This part joins the output of a robot joint's gear to the next link. All distances run from the gear's output face toward the link.

Gear: ring 86 mm outside, 66 bore, sixteen M4 threads on a 77 mm circle. A fixed lip seal for a 100 mm land sits from 2 to 7 mm.

Link: a collar whose mouth is at 7.5 mm, with a 103 mm socket down to 23 mm. Sixteen M3 screws come in radially at 13 mm, the first at 11.25° from the dowel. A slot in the collar takes a 3 mm dowel at 11 mm.

Centre: a steel tube of 19.05 mm, stepped down to 17.05 mm over its last 5.5 mm, which carries cables and turns with the part, and a 24 × 32 × 4 seal that runs on the motor's shaft. The seal reaches 2 mm into the gear.

Torque or bending is 120 Nm in work, and 200 Nm when the brake slips. Grease on one side, dust outside. 100 a year.

Four diameters must run true to each other: gear pilot, seal land, link spigot and tube seat. That makes it a turned part, from 6061-T6 bar, with the holes drilled afterwards.

A pilot of 65.95 mm, 2 mm long, centres it in the gear. An 8 mm web takes sixteen M4 screws; at 200 Nm of torque each carries 200 / 0.0385 / 16 = 325 N, about 37 MPa on its stress area. In bending, the most loaded one sees 4 × 200 / (16 × 0.077) = 649 N, about 74 MPa. The 100 mm seal land follows, 7.5 mm long. Bare aluminium is too soft for a lip seal with dust outside: the lip would wear a groove and leak. So the land is turned to 99.95 mm, hard anodised 0.05 mm thick, half of which grows outward and brings it to 100 mm, and polished to Ra 0.2 to 0.5 µm, with the other fits and the M3 threads masked.

The spigot is 102.95 mm across and 15.5 mm long, and fills the socket to its floor. It is bored to 89 mm, which saves weight and leaves 7 mm of wall for the radial M3 threads. In bending, the most loaded one sees 4 × 200 / (16 × 0.103) = 485 N. The dowel's reamed hole lies midway between two of them.

In the middle, a 32 mm seat holds the shaft's seal. Behind it a 17 mm bore, 6 mm long, takes the tube as a press fit.

The part in FreeCAD (millimetres):

```python
"""Large flange. The gear's output face lies at z = -62, and the link toward -Z."""

import math
import FreeCAD as App
import Part
from FreeCAD import Vector

X = Vector(1, 0, 0)
Z = Vector(0, 0, 1)


def polar(r, angle, z=0):
    return Vector(r * math.cos(math.radians(angle)), r * math.sin(math.radians(angle)), z)


RUN_GAP = 0.5
FIT = 0.05
LEAD_IN = 0.5
front = -69
collar_end = 76.5
socket_d, socket_floor, spigot_bore, radial_at, radial_n = 103, 61, 89, 71, 16
gear_face = -62  # strain-wave unit, size 25
screw = 4
out_circle, out_pilot, web, seal_d = 77, 66, 8, 100
nose_seal = (24, 32, 4)
tube_bearing = (17, 26, 5)
OUTPUT_SCREWS = 16
PILOT_L = 2
RADIAL_SCREW = 3
DOWEL_D = 3
DOWEL_IN = 3.5
span = collar_end + RUN_GAP - front  # from z = 0 to the point on the axis from which the link's collar is measured
spigot_end = socket_floor - span
tube_seat = gear_face + PILOT_L - nose_seal[2]
CLEAR = {2.5: 2.9, 3: 3.4, 4: 4.5, 5: 5.5, 6: 6.6, 8: 9, 10: 11}


def around(n, start=0):
    return [start + 360 * k / n for k in range(n)]


def chamfered(points):
    """A turned outline (diameter, z) or (diameter, z, chamfer), as points on the XZ plane with the chamfers cut."""
    plain, out = [Vector(p[0] / 2, 0, p[1]) for p in points], []
    for k, p in enumerate(points):
        ends = (plain[k - 1], plain[(k + 1) % len(plain)])
        out += [plain[k] + (e - plain[k]).normalize() * p[2] for e in ends] if len(p) > 2 else [plain[k]]
    return out


def turned(points):
    """The body of revolution about Z of a turned outline."""
    outline = chamfered(points)
    return Part.Face(Part.makePolygon(outline + outline[:1])).revolve(Vector(0, 0, 0), Z, 360)


def hole(at, way, d, depth, above=0.3):
    """The room of a through hole from a point along way, with some excess at both ends."""
    return Part.makeCylinder(d / 2, depth + 2 * above, at - way * above, way)


def inward(way, d, z):
    """A point on a diameter, and the way from there to the axis."""
    return way * (d / 2) + Z * z, way * -1


def spigot_holes():
    """Threads and dowel hole of the spigot that sits in the collar."""
    wall = (socket_d - spigot_bore) / 2 + 0.5
    radial_ways = [polar(1, a) for a in around(radial_n, 180 / radial_n)]
    return [hole(*inward(w, socket_d, radial_at - span), RADIAL_SCREW, wall) for w in radial_ways] + [hole(*inward(X, socket_d, collar_end - DOWEL_IN - span), DOWEL_D, wall)]


def output_face():
    """The end of an output that meets the gear, from the seal's land inward: pilot, and the seats of the rotor's seal and of the output tube."""
    top, seal, seat = gear_face + PILOT_L, nose_seal[1], tube_bearing[0]
    return [(seal_d, gear_face, LEAD_IN), (out_pilot - FIT, gear_face), (out_pilot - FIT, top, LEAD_IN), (seal, top, LEAD_IN),
            (seal, tube_seat), (seat, tube_seat), (seat, gear_face - web, LEAD_IN), (spigot_bore, gear_face - web)]


def output_holes():
    return [hole(polar(out_circle / 2, a, gear_face - web), Z, CLEAR[screw], web) for a in around(OUTPUT_SCREWS)]


def flange_outline():
    top = front - RUN_GAP  # seal_d is the land's size once hard anodised; it is turned 0.05 smaller
    return [(spigot_bore, spigot_end, LEAD_IN), (socket_d - FIT, spigot_end, LEAD_IN), (socket_d - FIT, top, 0.3), (seal_d, top), *output_face()]


def flange_holes():
    return output_holes() + spigot_holes()


body = turned(flange_outline())
holes = flange_holes()

result = body.cut(holes)
Part.show(result)
```
